- Turning axle for the small belt wheel at the tip of a robot's flipper.
- Measured both ways from its middle: a ball bearing, 8 x 16 x 5, fills 1 to 6 on each side, in a fixed bush.
- The wheel comes in two halves, one per side. Each has an 8.03 mm bore from 6 to 14, then a 4.5 mm hole, with a seat for a screw head at 17. The halves must clamp against the bearings' inner rings and turn with them.
- Each wheel half carries its belt from 7 to 19.
- Load: 520 N across the flipper and 440 N along it, at about 260 rpm.
- Mud, rain and road salt.
- 160 a year.

The two loads add up to 680 N, or 340 N for each wheel half. It acts 9.5 mm outside the bearing's middle, which makes 3.2 N m. The journal is 8 mm with an M4 thread inside, so its section modulus is 47 mm³ and the stress about 70 MPa. Stainless 303 bears that and turns easily, though road salt can pit it in time.

A collar, 2 mm wide, keeps the bearings apart. It is 10.5 mm across, so it touches their inner rings and not the seals.

The axle is 27.6 mm long. Each end stops at 13.8, 0.2 short of the bottom of the wheel's bore, so the screws pull the halves against the bearings and not against the axle. The M4 threads are 8.5 deep. A 10 mm screw uses 6.8 of that, and solid metal remains in the middle.

Both ends are alike, so it can't be fitted the wrong way round.

The model, in build123d:

```python
"""Idler axle."""

from build123d import *

PITCH = {2: 0.4, 2.5: 0.45, 3: 0.5, 4: 0.7, 5: 0.8, 6: 1, 8: 1.25, 10: 1.5, 12: 1.5, 16: 1}
K5 = 0.01


def on(face, level, points=((0, 0),)):
    """Places on a face, z pointing out of it. The points give the other two coordinates in the order x, y, z."""
    k, sign = "XYZ".index(face[1]), 1 if face[0] == "+" else -1
    return [Location(Plane((*p[:k], level, *p[k:]), x_dir=[i == (k + 1) % 3 for i in range(3)], z_dir=[sign * (i == k) for i in range(3)])) for p in points]


def outline(points, plane=Plane.XY, r=0, only=None):
    """A polygon with all its corners rounded, or only those named."""
    with BuildSketch(plane) as s:
        with BuildLine():
            Polyline(*points, close=True)
        make_face()
        if r:
            fillet([s.vertices().sort_by_distance(at)[0] for at in only] if only else s.vertices(), r)
    return s.sketch


def turned(start, outside, bore=(), lead=0.4):
    """Half section of a turned piece, with a lead-in on every free edge. A third number in a step gives it a lead-in of its own."""
    def corners(steps):
        levels = [start] + [s[1] for s in steps]
        return [(s[0] / 2, z, s[2] if len(s) > 2 else lead) for s, a, b in zip(steps, levels, levels[1:]) for z in (a, b)]
    ring = corners(outside) + corners(bore or [(0, outside[-1][1])])[::-1]
    points = []
    for a, (r, z, c), b in zip(ring[-1:] + ring, ring, ring[1:] + ring[:1]):
        u, v = Vector(r - a[0], z - a[1]), Vector(b[0] - r, b[1] - z)
        if r and c and u.cross(v).Z > 0 and min(u.length, v.length) > 2.2 * c:
            points += [Vector(r, z) - u.normalized() * c, Vector(r, z) + v.normalized() * c]
        else:
            points.append(Vector(r, z))
    return outline(points, Plane.XZ)


def spun(points):
    """A solid of revolution about z through (radius, z) points."""
    with BuildPart() as p:
        revolve(outline(points, Plane.XZ), Axis.Z)
    return p.part


def cut(places, tool):
    with Locations(*places):
        add(tool, mode=Mode.SUBTRACT)


def tapped(places, m, depth):
    """A blind thread, with its core hole two pitches deeper."""
    core, end = (m - PITCH[m]) / 2, depth + 2 * PITCH[m]
    cut(places, spun([(0, 0), (m / 2, 0), (m / 2, -depth), (core, -depth), (core, -end), (0, -end - 0.6 * core)]))


with BuildPart() as p:
    revolve(turned(-13.8, [(8 + 0.6 * K5, -1), (10.5, 1, 0), (8 + 0.6 * K5, 13.8)]), Axis.Z)
    tapped(on("+Z", 13.8) + on("-Z", -13.8), 4, 8.5)

result = p.part
```
